One side of a robot's tilting hand turns on this hollow journal, through which a drive shaft runs on the same axis. Measure along that axis from the wrist centre. The hand has a 48 mm bore up to its face at 60 mm, with six M4 threads on a 58 mm circle. The fork's ball bearing, 70 × 90 × 10 mm, sits at 78 to 88 mm and goes in with this part through a 90 mm bore. The shaft runs in two 17 × 35 × 10 mm bearings at 57 and 87 mm, with a 17 × 30 × 7 mm seal at 47 mm that keeps grease in the hand. A pulley starts at 110 mm. The outer bearing takes up to 2.6 kN radially. 300 a year.

Two sets of bearings share this part, one outside and one inside, so their seats must be concentric. I turn the journal and the inner bore in one chucking. The walls between the screws' counterbores and the outer journal are thin, down to about 2 mm, which is why it is 42CrMo4 and not aluminium.

A 48 mm spigot centres it in the hand. It has at least 0.04 mm of play there, so the radial load goes through the friction of the clamped face, and the spigot only catches the part if that slips. Six M4 screws of class 8.8, tightened to 3 N m, clamp with about 4 kN each; at a friction of 0.15 they hold 3.6 kN, against the 2.6 kN of the bearing. An O-ring groove in the spigot keeps the grease in. The 75 mm collar bears on the hand's face and gives the outer bearing its shoulder at 78 mm. The journal is 0.02 mm over 70 mm, a press fit.

Inside, a thin web backs the seal. The 35 mm bore takes both shaft bearings, and a circlip groove at 97 mm holds them. The M4 heads sit 22 mm deep, so 30 mm screws are long enough. The part ends at 102 mm, 8 mm short of the pulley.

The part in CadQuery (millimetres):

```python
"""Trunnion."""

import cadquery as cq

CLEAR = {3: 3.4, 4: 4.5, 5: 5.5, 6: 6.6, 8: 9, 10: 11, 12: 13.5, 14: 15.5}


def stepped(*steps, edge):
    """One side of a turned section from steps (diameter, from, to); edge breaks the outer corners, a negative one those of a bore."""
    points = []
    for k, (d, start, end) in enumerate(steps):
        proud = [not 0 <= n < len(steps) or (d - steps[n][0]) * edge > 4 * edge * edge for n in (k - 1, k + 1)]
        points += [(d / 2 - edge, start), (d / 2, start + abs(edge))] if proud[0] else [(d / 2, start)]
        points += [(d / 2, end - abs(edge)), (d / 2 - edge, end)] if proud[1] else [(d / 2, end)]
    return points


def turned(outside, inside):
    """The half section between an outside and a bore, both listed upward."""
    return [*outside, *inside[::-1]]


PLAY = 0.04  # a spigot is this much under its H7 seat
GRIP = 0.02  # a pressed journal is this much over its bore
EDGE = 0.5  # lead-in chamfer of turned pieces and pegs
TILT_SIDE = 60
TRUNNION_SPIGOT, TRUNNION_SHOULDER, TRUNNION_END = 48, 78, 102
BEARINGS = {"6814": (70, 90, 10), "6003": (17, 35, 10)}
CROSS_SEAL = (17, 30, 7)

CROSS_BEARINGS, CIRCLIP = (57, 87), (37, 1.6, 1.5)  # DIN 472 35: groove diameter, groove width, thickness
CROSS_SEAL_Z, SEAL_WEB = 47, (26, 54, 56)  # the seal's open face, and the web that backs it
CIRCLIP_Z = CROSS_BEARINGS[1] + BEARINGS["6003"][2]
TRUNNION_BEARING_END = TRUNNION_SHOULDER + BEARINGS["6814"][2]
TRUNNION_GROOVE = (TRUNNION_SPIGOT - 5, TILT_SIDE - 6, TILT_SIDE - 2)
TRUNNION_OUTSIDE = [
    (TRUNNION_SPIGOT - PLAY, CROSS_SEAL_Z, TRUNNION_GROOVE[1]),
    TRUNNION_GROOVE,
    (TRUNNION_SPIGOT - PLAY, TRUNNION_GROOVE[2], TILT_SIDE),
    (75, TILT_SIDE, TRUNNION_SHOULDER),
    (BEARINGS["6814"][0] + GRIP, TRUNNION_SHOULDER, TRUNNION_BEARING_END),
    (BEARINGS["6814"][0] - 0.5, TRUNNION_BEARING_END, TRUNNION_END),
]
TRUNNION_INSIDE = [
    (CROSS_SEAL[1], CROSS_SEAL_Z, SEAL_WEB[1]),
    SEAL_WEB,
    (31, SEAL_WEB[2], CROSS_BEARINGS[0]),
    (BEARINGS["6003"][1], CROSS_BEARINGS[0], TRUNNION_END),
]

trunnion = (
    cq.Workplane("XZ")
    .polyline(turned(stepped(*TRUNNION_OUTSIDE, edge=EDGE), stepped(*TRUNNION_INSIDE, edge=-EDGE)))
    .close()
    .revolve(360, (0, 0, 0), (0, 1, 0))
)

circlip_groove = cq.Workplane("XY", origin=(0, 0, CIRCLIP_Z)).circle(CIRCLIP[0] / 2).extrude(CIRCLIP[1])
trunnion = trunnion.cut(circlip_groove)

# counterbored screw holes from the end face
result = (
    trunnion.copyWorkplane(cq.Workplane("XY", origin=(0, 0, TRUNNION_END)))
    .polarArray(58 / 2, 0, 360, 6)
    .cboreHole(CLEAR[4], 7.5, TRUNNION_END - TILT_SIDE - 20, TRUNNION_END - TILT_SIDE)
)
```
